The landing leg of a small drone plugs into a fitting under the body. The datum is where the leg's axis meets the body's flat underside. The leg leans outward by 25°.

- Leg: tube of 15 mm outside and 13 mm inside diameter. Its top end stops 5 mm from the datum along its axis. A 2.7 mm hole crosses it lengthwise to the craft, 4 mm from that end.
- Body: M2.5 nuts around the datum, 21 mm apart across the craft and 27 mm apart lengthwise.
- A battery passes inboard of the datum: on edge as near as 16 mm, or laid flat as near as 12 mm, with its top 5.5 mm below the underside.
- Landing: 22 N upward, 73 mm outboard of the datum.
- The leg must be held without play, keep its heading and be removable.
- A wire may run from the body into the leg.

Two per craft, 2,000 a year, used outdoors.

Landing puts 22 × 73 = 1,600 N·mm into the joint. Over the 21 mm between screw rows that is 76 N, or 38 N a screw, which suits a 4 mm flange in glass-filled nylon. At 2,000 a year this angled shape is cheaper moulded than milled.

The mould opens along the leg's axis, so walls have 1° of draft and the flange's inboard edge follows the pull, 16 mm from the datum. The screw holes lie at an angle to it and are drilled afterwards. With button heads 1.4 mm high the flange reaches 5.4 mm down, just above a battery laid flat.

The eight-sided body is 21.5 mm across flats and holds 18 mm of leg against a shoulder. The seat is moulded tapered, then reamed to 15 mm. A 1.5 mm slit on the inboard side and a shorter relief opposite let the body close. One M2.5 bolt through socket and leg shuts the slit, sets the heading and keeps the leg in. The wire passes through an opening above the shoulder.

The part in build123d (millimetres):

```python
"""Leg socket."""

from math import radians, tan
from build123d import *

M25_CLEAR = 2.7
SPLAY = 25
LEG_D = 15
TUBE_WALL = 1
DRAFT = 1
FLANGE_X, FLANGE_Y, FLANGE_T = 32, 34, 4
FLANGE_SCREWS = (21, 27)
SOCKET_AF, SOCKET_LENGTH = 21.5, 23
SOCKET_STOP = 5
SOCKET_SLIT, SOCKET_RELIEF, RELIEF_R, SOCKET_FILLET = 1.5, 14.5, 0.6, 1
CROSS_DEPTH, CROSS_HOLE = 9, M25_CLEAR  # an M2.5 bolt through socket and leg shuts the slit, sets the leg's heading and keeps the leg in; the leg's hole is placed from its top end
LEAD_IN, SEAT_STOCK, SEAT_DRAFT = 0.5, 0.05, 0.6
QUADRANTS = [(1, 1), (-1, 1), (-1, -1), (1, -1)]


def four(x, y):
    """A point and its mirror images in both axes."""
    return [(i * x, j * y) for i, j in QUADRANTS]


FLANGE_POINTS = four(FLANGE_SCREWS[0] / 2, FLANGE_SCREWS[1] / 2)
FLANGE_PLANE = Plane.XY.rotated((0, SPLAY, 0))  # the flange's top, in the socket's coordinates


def socket_body():
    """The socket's outside. The leg's axis is z, +x points outward, the origin lies in the flange's top."""
    slope, rise = tan(radians(DRAFT)), SOCKET_AF * tan(radians(SPLAY)) + 1
    with BuildPart(mode=Mode.PRIVATE) as body:
        with BuildSketch(FLANGE_PLANE):
            with Locations((-FLANGE_T / 2, 0)):
                Rectangle(FLANGE_X + FLANGE_T, FLANGE_Y)
        extrude(amount=-FLANGE_T, taper=2 * DRAFT)
        split(bisect_by=Plane(origin=FLANGE_PLANE.from_local_coords((-FLANGE_X / 2, 0)), z_dir=(1, 0, slope)))  # the inner edge follows the mould's pull
        with BuildSketch(Plane.XY.offset(rise)):
            RegularPolygon(SOCKET_AF / 2 + slope * (rise + SOCKET_LENGTH / 2), 8, major_radius=False, rotation=22.5)
        extrude(amount=-rise - SOCKET_LENGTH, taper=DRAFT)
        split(bisect_by=FLANGE_PLANE, keep=Keep.BOTTOM)
        under_flange = [e for e in body.edges() if all(abs(FLANGE_PLANE.to_local_coords(e @ t).Z + FLANGE_T) < 0.01 for t in (0, 1))]
        fillet([e for e in under_flange if e.length < SOCKET_AF / 2], SOCKET_FILLET)
    return body.part


def socket_bore(reamed):
    """The leg's seat, from below: lead-in, seat and shoulder. It is cored with draft, then reamed to size."""
    r, mouth = LEG_D / 2, LEG_D / 2 + LEAD_IN
    low = r if reamed else r - SEAT_STOCK
    high = r if reamed else low - (SOCKET_LENGTH - SOCKET_STOP) * tan(radians(SEAT_DRAFT))
    with BuildPart(mode=Mode.PRIVATE) as bore:
        with BuildSketch(Plane.XZ):
            Polygon((0, -SOCKET_LENGTH), (mouth, -SOCKET_LENGTH), (low, mouth - low - SOCKET_LENGTH), (high, -SOCKET_STOP), (0, -SOCKET_STOP), align=None)
        revolve(axis=Axis.Z)
    return bore.part


def socket_openings():
    """From above: the wire way into the leg, the slit that the bolt shuts, and the round-ended relief opposite it."""
    high = SOCKET_LENGTH / 2
    with BuildPart(mode=Mode.PRIVATE) as openings:
        for reach, depth in ((SOCKET_AF / 2 + 0.2, SOCKET_RELIEF), (-FLANGE_X / 2, SOCKET_LENGTH)):
            with BuildSketch(Plane.XY.offset(-depth)):
                with Locations((reach / 2, 0)):
                    Rectangle(abs(reach), SOCKET_SLIT)
            extrude(amount=depth + high, taper=-0.6 * DRAFT)
            if depth < SOCKET_LENGTH:
                fillet(openings.edges().filter_by(Axis.X).group_by(Axis.Z)[0], RELIEF_R)
        with BuildSketch(Plane.XY.offset(-SOCKET_STOP)):
            Circle(LEG_D / 2 - TUBE_WALL)
        extrude(amount=SOCKET_STOP + high, taper=-DRAFT)
    return openings.part


body, bore, openings = socket_body(), socket_bore(reamed=True), socket_openings()
with BuildPart() as socket:
    add(body)
    add(bore, mode=Mode.SUBTRACT)
    add(openings, mode=Mode.SUBTRACT)
    with BuildSketch(FLANGE_PLANE):
        with Locations(*FLANGE_POINTS):
            Circle(M25_CLEAR / 2)
    extrude(amount=-FLANGE_T, mode=Mode.SUBTRACT)
    with Locations((0, 0, -CROSS_DEPTH)):
        Cylinder(CROSS_HOLE / 2, 2 * SOCKET_AF, rotation=(90, 0, 0), mode=Mode.SUBTRACT)

result = socket.part
```
